Behind a power connector's housing, two jaws clamp the cord, 13 to 18 mm thick; this is the fixed one, and a 15 mm cord should lie on the axis. Distances run outward from the plane where the jaws meet, which contains the axis, and forward from the connector's rear end. The housing's rear face is 18.5 mm forward. Under it, grooves 2.6 mm high run outward from 0.6 mm, between 13.7 and 16.3 mm either side of the axis, and a pocket 8.8 mm wide and 1.4 mm deep lies 18.5 to 22.2 mm out. Two 4 x 25 mm screws with 7 mm heads, 16.5 mm either side and 5.6 mm forward, must reach 13 mm past the plane and pull about 700 N each. For thin cords an insert seats on a 10 mm radius with two 1.4 mm square prongs, 6.5 mm across, whose 0.6 mm barbs start 5 mm behind the seat. The jaw takes 67 N of cord pull; 100,000 a year.

The screws bend this jaw over the cord, so it is moulded in PA6 with 30% glass and is 10 mm deep behind its saddle. If four 1.8 mm ribs carried everything, 700 N × 16.5 mm over 7.2 × 10²/6 mm³ would give 96 MPa, close to the roughly 110 MPa that the damp material bears; the back wall helps.

The saddle lies 7.5 mm out, which centres a 15 mm cord. The ribs bite the jacket in a band 12.6 mm long, its middle 0.7 mm from the screw line, so the jaw hardly tilts. Screw heads seat 12 mm out, leaving 13 mm beyond the plane.

Ears 2.2 mm thick slide in the grooves. A latch 1 mm thick, with 8.5 mm of free length behind a step in the back, snaps into the pocket. The ears' play takes about half of its 1.2 mm bite, leaving some 1.2% strain (1.5 × 1 × 0.6 / 8.5²).

A throat 7 mm wide opens into an 8.4 mm window that catches the barbs. Everything is drawn along the screws.

CAD program (FreeCAD, mm):

```python
"""Rear jaw. Its latch snaps into the shell's rear face and holds it against the stops of the rails."""

from math import radians, tan
import FreeCAD as App
import Part
from FreeCAD import Vector

DRAFT = 0.5
SLIDE_DRAFT = 0.6
PLAY = 0.2  # between mouldings
ROOT = 0.5  # how far the flange's relief overlaps the pocket behind it
REAR_Z = 18.5  # rear face of the shell
RAIL_STOP = 1.2
JAW_W, JAW_H, JAW_DEPTH, JAW_CORNER = 27, REAR_Z - PLAY, 13.5, 4.5
LUG_X, LUG_Z, LUG_R = 16.5, 5.6, 4.6
LUG_SINK_D = 7.6
JAW_WALL, JAW_RIB, POCKET_CORNER, EAR_W, EAR_T = 2.2, 2, 0.8, 2.6, 2.2
BITE_RIB, POCKET_H = 1.8, 1.8  # the ribs and inserts grip the cord in line with the screws, so that the jaws close square
JACKET_CLEAR = 2  # the flange that carries the ears stands back from the saddle
SADDLE_R = 10
JAW_BACK = 10  # from the saddle to the back of either jaw, which the screws bend over the cord
REAR_SEAT = 12  # from the face of the rear jaw to the heads of the clamp screws
REAR_SADDLE = 7.5
LATCH_ROOT_W, LATCH_W, LATCH_T, LATCH_END, LATCH_DROP, LATCH_RAMP, LATCH_BITE = 11, 8, 1, 22, 0.3, 3.5, 1.2  # half of the bite is taken by the play of the ears
THROAT_W = 7
THROAT_L = 5
CATCH_W = 8.4
BARB_LAND = 0.3
CLEAR_4 = 4.5
JAW_FLOOR = JAW_DEPTH - JAW_WALL
BITE_L = 4 * BITE_RIB + 3 * POCKET_H
BITE_Z = BITE_L / 2


def span(x0, x1, width, y=0, corners=(0, 0, 0, 0)):
    """A rectangle from x0 to x1, as corners with their radii, counterclockwise from the lower left."""
    y0, y1 = y - width / 2, y + width / 2
    points = [Vector(x0, y0, 0), Vector(x1, y0, 0), Vector(x1, y1, 0), Vector(x0, y1, 0)]
    return list(zip(points, corners))


def drafted(outline, z0, z1, draft=DRAFT):
    """The outline at z0, drawn to z1; it narrows on the way."""
    inset = abs(z1 - z0) * tan(radians(draft))
    rise = Vector(0, 0, z1 - z0)
    normals = [Vector(-1, 0, 0), Vector(0, -1, 0), Vector(1, 0, 0), Vector(0, 1, 0)]
    faces, rails = [], []
    for i, (point, r) in enumerate(outline):
        before, after = normals[i], normals[(i + 1) % 4]
        corner = point + Vector(0, 0, z0)
        if r:
            # a rounded corner is a quarter of a cone
            centre = corner - (before + after) * r
            start, end = [(centre + n * r, centre + n * (r - inset) + rise) for n in (before, after)]
            faces.append(Part.makeLine(*start).revolve(centre, Vector(0, 0, 1), 90))
        else:
            start = end = (corner, corner - (before + after) * inset + rise)
        rails.append((start, end))
    for i in range(4):
        (a, b), (c, d) = rails[i - 1][1], rails[i][0]
        faces.append(Part.Face(Part.makePolygon([a, b, d, c, a])))
    caps = []
    for z in (z0, z1):
        edges = [e for f in faces for e in f.Edges if all(abs(v.Z - z) < 1e-6 for v in e.Vertexes)]
        caps.append(Part.Face(Part.Wire(Part.sortEdges(edges)[0])))
    return Part.makeSolid(Part.makeShell(faces + caps))


def flared(x0, x1, width, y, z0, z1):
    """A rectangle from x0 to x1 at z0 that widens on the way to z1."""
    grow = (z1 - z0) * tan(radians(DRAFT))
    return drafted(span(x0 - grow, x1 + grow, width + 2 * grow, y), z1, z0)


def disc(r, x, y, z0, z1, draft=DRAFT):
    """A disc at z0, drawn to z1; it narrows on the way, or widens if the draft is negative."""
    end_r = r - abs(z1 - z0) * tan(radians(draft))
    (low, low_r), (high, high_r) = sorted(((z0, r), (z1, end_r)))
    return Part.makeCone(low_r, high_r, high - low, Vector(x, y, low))


def saddle(depth, length=3 * JAW_H):
    return Part.makeCylinder(SADDLE_R, length, Vector(0, -length / 2, depth - SADDLE_R), Vector(0, 1, 0))


def flange_relief(depth, length=JAW_H):
    return saddle(depth + JACKET_CLEAR, length).translated(Vector(0, JAW_H - JAW_RIB - ROOT + length / 2, 0))


def insert_window(depth):
    return flared(-CATCH_W / 2, CATCH_W / 2, POCKET_H, BITE_Z, depth + THROAT_L, depth + JAW_BACK)


def latch_strip(*profile):
    """A side profile, as (y, z), over the tapering width of the rear jaw's latch."""
    corners = [(-LATCH_ROOT_W / 2, 0), (LATCH_ROOT_W / 2, 0), (LATCH_W / 2, LATCH_END), (-LATCH_W / 2, LATCH_END)]
    points = [Vector(x, -2 * JAW_H, z) for x, z in corners]
    taper = Part.Face(Part.makePolygon(points + points[:1])).extrude(Vector(0, 4 * JAW_H, 0))
    points = [Vector(-LATCH_ROOT_W, y, z) for y, z in profile]
    strip = Part.Face(Part.makePolygon(points + points[:1])).extrude(Vector(2 * LATCH_ROOT_W, 0, 0))
    return strip.common(taper)


def ear_relief(side):
    """Room for the stop in the middle of the rail."""
    return drafted(span(*sorted((side * JAW_W / 2, side * (LUG_X + 1))), 2 * EAR_T, JAW_H - EAR_T / 2), 0, RAIL_STOP / 2 + PLAY, 10)


def jaw(hole_d, depth, seat):
    """z = 0 is the face where the jaws meet, y runs along the cord."""
    pocket_x, web_x, back = JAW_W / 2 - JAW_WALL, THROAT_W / 2 + JAW_RIB, depth + JAW_BACK
    outline = span(-JAW_W / 2, JAW_W / 2, JAW_H, JAW_H / 2, (JAW_CORNER, JAW_CORNER, 0, 0))
    part = drafted(outline, 0, back)
    part = part.fuse(drafted(span(-JAW_W / 2 - EAR_W, JAW_W / 2 + EAR_W, EAR_T, JAW_H - EAR_T / 2), 0, JAW_DEPTH))
    for side in (1, -1):
        # each lug is turned so that its seam lies inside the jaw
        lug = disc(LUG_R, side * LUG_X, LUG_Z, back, 0, -DRAFT)
        lug = lug.rotated(Vector(side * LUG_X, LUG_Z, 0), Vector(0, 0, 1), 180 if side > 0 else 0)
        part = part.cut(ear_relief(side)).fuse(lug)
        part = part.cut(disc(LUG_SINK_D / 2, side * LUG_X, LUG_Z, back, seat))
        part = part.cut(disc(hole_d / 2, side * LUG_X, LUG_Z, 0, JAW_DEPTH))
    part = part.removeSplitter()
    # pockets leave four ribs that bite the jacket
    for row in (-1, 0, 1):
        y = BITE_Z + row * (POCKET_H + BITE_RIB)
        for x0, x1 in [(-pocket_x, pocket_x)] if row else [(-pocket_x, -web_x), (web_x, pocket_x)]:
            part = part.cut(drafted(span(x0, x1, POCKET_H, y, 4 * [POCKET_CORNER]), 0, back - JAW_WALL))
    # between the ribs and the shell the cord runs free
    neck = JAW_H - JAW_RIB - BITE_L
    part = part.cut(drafted(span(-pocket_x, pocket_x, neck, BITE_L + neck / 2, 4 * [POCKET_CORNER]), 0, JAW_FLOOR))
    part = part.cut(flange_relief(depth))
    # the insert's prongs pass the throat and catch in a window
    part = part.cut(drafted(span(-THROAT_W / 2, THROAT_W / 2, POCKET_H, BITE_Z), 0, depth + THROAT_L))
    return part.cut(insert_window(depth)).cut(saddle(depth))


top, crest, foot = JAW_H - LATCH_DROP, REAR_Z + LATCH_BITE, LATCH_END - LATCH_RAMP
part = jaw(CLEAR_4, REAR_SADDLE, REAR_SEAT)
# a step in the back leaves the latch its free length
part = part.cut(flared(-JAW_W, JAW_W, 2 * (JAW_H - BITE_L), JAW_H, JAW_DEPTH, REAR_SADDLE + JAW_BACK))
part = part.fuse(latch_strip((crest, JAW_FLOOR), (crest, LATCH_END), (top - LATCH_T, LATCH_END), (top - LATCH_T - PLAY / 2, JAW_FLOOR)))
part = part.cut(latch_strip((top - foot * tan(radians(SLIDE_DRAFT)), 0), (top, foot), (crest, LATCH_END - BARB_LAND), (crest, 0)))

result = part.removeSplitter()
Part.show(result)
```
